- Brings a servo motor's power lead out of the top of its housing, sealed to IP55.
- Datum: the lead's axis and the rear casting's flat top; y runs rearward.
- The housing joint crosses at y = 3.5. Behind it lies the rear casting, with M2.5 threads 4.2 deep at x = ±7.8, y = 5.6, for M2.5 x 6 pan-head screws. Ahead of it the front casting lies 0.3 lower; the two may also differ by 0.25.
- Rubber gasket on the front casting: 11.4 x 8.4 x 1.9, centred at y = -1.7, to be pressed to 1.5 all round; it pushes back with 100 N. Its sleeve, 8 x 5, stands 1.1 up round the cores.
- Cable gland: M10 x 1, thread 4.5 long, hexagon 14 across flats, 9.6 high above its seat.
- Room: 21.8 wide, from y = -8.4 to 8.5; 20.6 high with the gland.
- 10,000 a year.

The block has to press a gasket that lies 7.3 mm ahead of its screws, for years. Plastic would creep there, so it is die-cast in A380.

It measures 21 x 16 mm and stands only on the rear casting, so a step between the castings can't rock it. The foot has a recess 1.2 mm deep over the gasket. With the 0.3 mm below, that sets 1.5 mm. The gasket tries to tip the block about its rear edge: 100 x 9.7 / 2.4 = 400 N on the screws. Two M2.5 screws give about 800 N each.

The rear corners are stepped down to 2.5 mm, which leaves 3.5 mm of screw in the casting.

A 1.2 mm floor between recess and gland bore presses the gasket all round the 8 x 5 window. The body is 5.6 mm high, and a 13 mm neck adds 2 mm for the gland's thread. A relief over the floor lets the thread run out.

CAD program (build123d, mm):

```python
"""Lead block."""

import math
from functools import cache
from build123d import *

CORE_DRAFT = 3
BLOCK_SEAT = 39.4
SEAT_STEP = 0.3  # the gasket's seat on the frame lies lower, so that the lead block stands on the rear bracket alone
M2_5_CLEAR = 2.9
BLOCK_AT = -39.5
BLOCK_WIDTH, BLOCK_LENGTH, BLOCK_TOP = 21, 16, 45
BLOCK_HEIGHT = BLOCK_TOP - BLOCK_SEAT
BLOCK_FRONT_RADIUS, BLOCK_REAR_RADIUS, BLOCK_EDGE = 1.4, 2.3, 0.5
BLOCK_DRAFT = 2
BLOCK_SCREW_ACROSS, BLOCK_SCREW_BACK = 7.8, 5.6  # from the gland: a screw in each rear corner, into the rear bracket
BLOCK_SCREWS = [(side * BLOCK_SCREW_ACROSS, BLOCK_SCREW_BACK) for side in (-1, 1)]
BLOCK_NOTCH, BLOCK_EAR = 5.4, 2.5
LEAD_SLOT, LEAD_SLOT_AT = (8, 5), -37.8
GASKET_SQUEEZED = 1.5
GASKET_RECESS = GASKET_SQUEEZED - SEAT_STEP
GASKET_SIZE, GASKET_RADIUS, GASKET_ROOM = (11.4, 8.4), 2, 0.7
BLOCK_FLOOR = GASKET_RECESS + 1.2  # under the gland: it presses the gasket all round the slot
BLOCK_NECK_D, BLOCK_NECK = 13, 2  # under the gland's hexagon
GLAND_THREAD = 10
THREAD_RELIEF_D, THREAD_RELIEF = 10.2, 1.5  # over the block's floor


def level(z):
    return Plane.XY.offset(z)


def discs(plane, diameter, centres=((0, 0),)):
    with BuildSketch(plane) as sketch:
        with Locations(*centres):
            Circle(diameter / 2)
    return sketch.sketch


def pad(plane, width, length, radius, centre=(0, 0)):
    with BuildSketch(plane) as sketch:
        with Locations(centre):
            RectangleRounded(width, length, radius)
    return sketch.sketch


SLOT_CENTRE = (0, BLOCK_AT - LEAD_SLOT_AT)


def lead_slot(z, wall=0):
    with BuildSketch(level(z)) as slot, Locations(SLOT_CENTRE):
        SlotOverall(*(size - 2 * wall for size in LEAD_SLOT))
    return slot.sketch


@cache
def block_recess():
    """The gasket's room in the foot, whose depth sets the squeeze, and the window for its upper sleeve."""
    with BuildPart() as recess:
        extrude(pad(Plane.XY, *(size + 2 * GASKET_ROOM for size in GASKET_SIZE), GASKET_RADIUS + GASKET_ROOM, SLOT_CENTRE), amount=GASKET_RECESS, taper=CORE_DRAFT)
        fillet(recess.edges().group_by(Axis.Z)[-1], BLOCK_EDGE)
        extrude(lead_slot(GASKET_RECESS), amount=BLOCK_FLOOR - GASKET_RECESS, taper=CORE_DRAFT)
    return recess.part


def block_outline():
    with BuildSketch() as outline:
        Rectangle(BLOCK_WIDTH, BLOCK_LENGTH)
        front, rear = outline.vertices().group_by(Axis.Y)
        fillet(front, BLOCK_FRONT_RADIUS)
        fillet(rear, BLOCK_REAR_RADIUS)
    return outline.sketch


@cache
def block_body():
    """Closed at the front and sides; its two rear corners are stepped down for the screws' heads."""
    with BuildPart() as body:
        extrude(block_outline(), amount=BLOCK_HEIGHT, taper=BLOCK_DRAFT)
        fillet(body.faces().sort_by(Axis.Z)[-1].edges(), BLOCK_EDGE)
        extrude(discs(level(BLOCK_HEIGHT), BLOCK_NECK_D), amount=BLOCK_NECK, taper=BLOCK_DRAFT)
        with BuildSketch(level(BLOCK_EAR)), Locations(*[(x + math.copysign(BLOCK_NOTCH / 2, x), y + BLOCK_NOTCH / 2) for x, y in BLOCK_SCREWS]):
            RectangleRounded(2 * BLOCK_NOTCH, 2 * BLOCK_NOTCH, BLOCK_NOTCH / 2)
        extrude(amount=BLOCK_HEIGHT - BLOCK_EAR, taper=-BLOCK_DRAFT, mode=Mode.SUBTRACT)
        add(block_recess(), mode=Mode.SUBTRACT)
    return body.part


@cache
def make_lead_block():
    with BuildPart() as block:
        add(block_body())
        extrude(discs(level(BLOCK_FLOOR), GLAND_THREAD), amount=BLOCK_HEIGHT + BLOCK_NECK, mode=Mode.SUBTRACT)
        extrude(discs(level(BLOCK_FLOOR), THREAD_RELIEF_D), amount=THREAD_RELIEF, mode=Mode.SUBTRACT)
        with Locations(*BLOCK_SCREWS):
            Hole(M2_5_CLEAR / 2)
    return block.part


result = make_lead_block()
```
